In a stabilised camera mount, the pan and tilt axes each turn on a direct-drive motor, and this part encloses that motor and carries its front bearing. From the front face, the bearing, 20 × 27 × 4 mm, lies from 1 to 5 mm. The stator, 46 mm in diameter, lies from 8 to 22 mm, and its windings, 42.5 mm across, from 5 to 25 mm. The rotor runs inside it with a gap of 0.5 mm. A rear cover with a 46 mm pilot, 1 mm long, closes the motor at 27 mm; four M2.5 screws on a 50.5 mm circle come through it. On the pan axis 7 kg hang from the shaft: 70 N pulling out of the front and, with the aircraft leaning 25 degrees, about 250 N sideways on this bearing. Diameter may not pass 60 mm. 600 are made a year.

A rotor gap of 0.5 mm asks for bearing and stator on one axis, so this is a turned part, in 6061-T6. Bearing seat, stator bore and pilot all open to the rear and can be cut from that side together.

The front bearing is pressed in from inside against a lip 1 mm thick. The load hanging on the shaft pulls it on to that lip, not out of its seat. The stator slides into a 46.05 mm bore and stops on a ledge at 8 mm, 1.2 mm wide, which leaves the windings clear. It is glued in, for nothing else keeps it from turning. The last millimetre of the same bore centres the rear cover.

The screws set the outside diameter. Their 2.5 mm holes lie in a 4.5 mm wall and leave about 1 mm of metal on each side, which gives 55 mm. They are drilled 2.05 mm in a jig, 9 mm deep, and tapped M2.5; the program draws them at the thread's full diameter. A shallow groove runs round the outside.

CAD program (CadQuery, mm):

```python
"""Drive housing."""

import cadquery as cq

BEARING_PRESS = 0.012
DRIVE_D = 55
DRIVE_L = 27
DRIVE_SCREW_R = 25.25
DRIVE_SEAM = (7, 8)
DRIVE_BEARING = (20, 27, 4)
DRIVE_BEARINGS_Z = (1, 23)
TORQUER_D = 46
TORQUER_Z = 8

DRIVE_FLOOR = 4.8  # inside of a housing's front wall


def bearing_nose(outside, bearing=DRIVE_BEARING):
    """A housing's front, from the inner end of its bearing seat out to its rim: (radius, z)."""
    seat, lip = (bearing[1] - BEARING_PRESS) / 2, DRIVE_BEARINGS_Z[0]
    return [(seat + 0.3, DRIVE_FLOOR), (seat, DRIVE_FLOOR - 0.3), (seat, lip), (seat - 0.9, lip), (seat - 0.9, 0), (outside / 2 - 1, 0), (outside / 2, 1)]


def ring_groove(r, start, end):
    return [(r, start), (r - 0.6, start), (r - 0.6, end), (r, end)]


r, bore = DRIVE_D / 2, TORQUER_D / 2 + 0.025
housing = (
    cq.Workplane("XZ")
    .polyline([*bearing_nose(DRIVE_D), *ring_groove(r, *DRIVE_SEAM), (r, DRIVE_L - 0.3), (r - 0.3, DRIVE_L), (bore + 0.3, DRIVE_L),
               (bore, DRIVE_L - 0.3), (bore, TORQUER_Z), (bore - 1.2, TORQUER_Z), (bore - 1.2, DRIVE_FLOOR)])
    .close()
    .revolve(360, (0, 0), (0, 1))
    .faces(">Z")
    .workplane(origin=(0, 0, DRIVE_L))
    .polarArray(DRIVE_SCREW_R, 45, 360, 4)
    .hole(2.5, 9)
)

result = housing
```
